Design the visible deck that covers a rice dispenser's base, under its weighing tray. Spilt rice and water land on it, and nothing may touch the scale in normal use.

Datum: load cell's centre in plan, underside of the base sheet; y rearward, mm.
- Base: 2 thick, x ±176, front edge y −120; frame edges on it rise from z 20 at the front to 22, and behind y 109 the side frames, x ±172 to 174, stand up past the deck. Screws (4.2, thread-forming) come up at (±105, y −108 and 55).
- Load cell: 30 × 130, comes up through the deck to z 27.
- Load plate: 324 × 190, centred at y −50, underside z 30. It sinks about 0.3 in use and must be caught before it drops 2.
- Tray: x ±181, y −167 to 60, front corner radius 52; lowest edge of its skirt z 29.
- Bay wall behind: lower edge z 36, front face y 85, corner radius 30, half width 182.5.
- Side panels: begin at y 140, x ±183.5.
- Stand's top: z −10.
- Yearly need: 1,500.

A bowed front, rounded corners and a raised step at the back suit a moulding, and 1,500 a year carries the tool. I use ABS with a 3 mm wall and 1° of draft, open below so that it draws straight off its core.

The top lies at z 27: above the frame edges with its wall, and 2 mm under the tray's skirt. The cell's window is 36 × 138 mm, 3 mm clear at the sides and 4 at the ends. A kerb 1.5 mm high runs round it, so a puddle does not run down on to the cell. But the window ends at y 69 and the tray above it at y 60, so what drips or falls behind the tray would land on the cell's rear end. A roof 2 mm thick therefore lies on top of the kerb, from y 48 to its rear end, 1.5 mm above the cell and 3 mm behind the load plate. It has a lip 1.5 mm high along its front edge, so that water runs off at the sides and rear and not forward on to the cell. The lip's top is at z 32; the tray has no skirt along its rear, and its underside there lies at z 43.5, 11.5 mm higher. The core forms the roof's underside through the window, so the deck still draws straight. Four discs as high as the kerb stand under the load plate and catch it after 1.5 mm.

The rear step rises to just under the bay wall and closes the joint. It is a 3 mm wall with no top, so the side frames pass up behind it. Four cored bosses take the screws from below, so none shows.

The model, in CadQuery:

```python
"""Platform. The result's origin lies on the underside of the base sheet, 95 behind the load cell's centre; until the last line, heights count from the floor."""

import math
import cadquery as cq

SIDES = (-1, 1)
WALL = 3
DRAFT = 1
PLATE = 2
HALF, SKIRT_Z, PLATFORM_Z, PLINTH_Z = 183.5, 668, 697, 706
BAY_Y = -10
KNEE_Y = 45
CHEEK_R = 30
TRAY_RIBS = [(100, 170, -68), (152, 140, -195)]
DROP_Y = -145
CELL_Y = -95
CELL = (30, 130, 22)
BASE_Z = 670


def tan(degrees):
    return math.tan(math.radians(degrees))


PLATFORM_SCREWS = [(s * 105, y) for s in SIDES for y in (-203, -40)]


def bowed(half, front, rear, radius, zs, edge, inset):
    """A drafted slab with a bowed front, round front corners and a rounded top edge."""
    x, y = half - inset, front + inset
    bow = cq.Edge.makeThreePointArc(
        cq.Vector(-90, y + 4.5, 0), cq.Vector(0, y, 0), cq.Vector(90, y + 4.5, 0)
    )
    flank = cq.Edge.makeTangentArc(bow.endPoint(), bow.tangentAt(1), cq.Vector(x, y + 19, 0))
    middle = flank.positionAt(0.5)
    outline = (
        cq.Workplane("XY")
        .moveTo(-x, rear)
        .lineTo(-x, y + 19)
        .threePointArc((-middle.x, middle.y), (-90, y + 4.5))
        .threePointArc((0, y), (90, y + 4.5))
        .threePointArc((middle.x, middle.y), (x, y + 19))
        .lineTo(x, rear)
        .close()
        .val()
    )
    plan = cq.Sketch().face(outline).vertices(">>Y[1]").fillet(radius - inset).reset()
    return (
        cq.Workplane("XY", origin=(0, 0, zs[0] - inset))
        .placeSketch(plan)
        .extrude(zs[1] - zs[0], taper=DRAFT)
        .faces(">Z")
        .edges()
        .fillet(edge - inset)
    )


def platform_body(inset):
    slab = bowed(HALF, -267, KNEE_Y + 30, 52, (SKIRT_Z, PLATFORM_Z), 7, inset)
    # rear step under the bay wall
    x, front, rear = HALF - 0.7 - inset, BAY_Y - 0.3 + inset, KNEE_Y + 15
    plan = (
        cq.Sketch()
        .polygon([(-x, front), (x, front), (x, rear), (-x, rear), (-x, front)])
        .vertices("<Y")
        .fillet(CHEEK_R - inset)
        .reset()
    )
    step = (
        cq.Workplane("XY", origin=(0, 0, PLATFORM_Z - 10))
        .placeSketch(plan)
        .extrude(30, taper=DRAFT)
    )
    return slab.union(step)


def platform_limits():
    """The room under the bay wall and in front of the side panels."""
    low, high = SKIRT_Z - 10, PLINTH_Z - 0.2
    rear = KNEE_Y - 0.3
    return (
        cq.Workplane("YZ")
        .polyline([
            (-300, low),
            (rear - (low - SKIRT_Z) * tan(DRAFT), low),
            (rear - (high - SKIRT_Z) * tan(DRAFT), high),
            (-300, high),
        ])
        .close()
        .extrude(HALF + 20, both=True)
    )


platform = platform_body(0).cut(platform_body(WALL)).intersect(platform_limits())

# a cored boss for each thread-forming screw, from the sheet under its head to the wall
boss_z = BASE_Z + PLATE
screws = cq.Workplane("XY", origin=(0, 0, boss_z)).pushPoints(PLATFORM_SCREWS)
platform = platform.union(screws.circle(4).extrude(PLATFORM_Z - WALL / 2 - boss_z, taper=-0.6))
screws = cq.Workplane("XY", origin=(0, 0, boss_z)).pushPoints(PLATFORM_SCREWS)
platform = platform.cut(screws.circle(1.75).extrude(PLATFORM_Z - WALL - boss_z, taper=0.55))

# a kerb against spills, and stops under the load plate
kerb = (
    cq.Workplane("XY", origin=(0, CELL_Y, PLATFORM_Z))
    .rect(CELL[0] + 10, CELL[1] + 12)
    .extrude(1.5)
    .edges("|Z")
    .fillet(5)
)
stops = (
    cq.Workplane("XY", origin=(0, DROP_Y, PLATFORM_Z))
    .rarray(2 * TRAY_RIBS[0][0], 150, 2, 2)
    .circle(3)
    .extrude(1.5)
)
platform = platform.union(kerb).union(stops)

# the load cell stands in this window
window = (
    cq.Workplane("XY", origin=(0, CELL_Y, PLATFORM_Z))
    .box(CELL[0] + 6, CELL[1] + 8, 2 * WALL)
    .edges("|Z")
    .fillet(3)
)
platform = platform.cut(window)

roof_x, roof_front, roof_rear = CELL[0] / 2 + 5, CELL_Y + 48, CELL_Y + CELL[1] / 2 + 6  # flush with the kerb's outside
# a roof on the kerb, over the cell's end behind the tray
roof = (
    cq.Workplane("XY", origin=(0, roof_front, PLATFORM_Z + 1.5))
    .box(2 * roof_x, roof_rear - roof_front, 2, centered=(True, False, False))
    .edges("|Z and >Y")
    .fillet(5)
)
# a lip that keeps water from running forward on to the cell
lip = (
    cq.Workplane("XY", origin=(0, roof_front, PLATFORM_Z + 3.5))
    .box(2 * roof_x, 2, 1.5, centered=(True, False, False))
)
platform = platform.union(roof).union(lip)

result = platform.translate((0, 0, -BASE_Z))
```
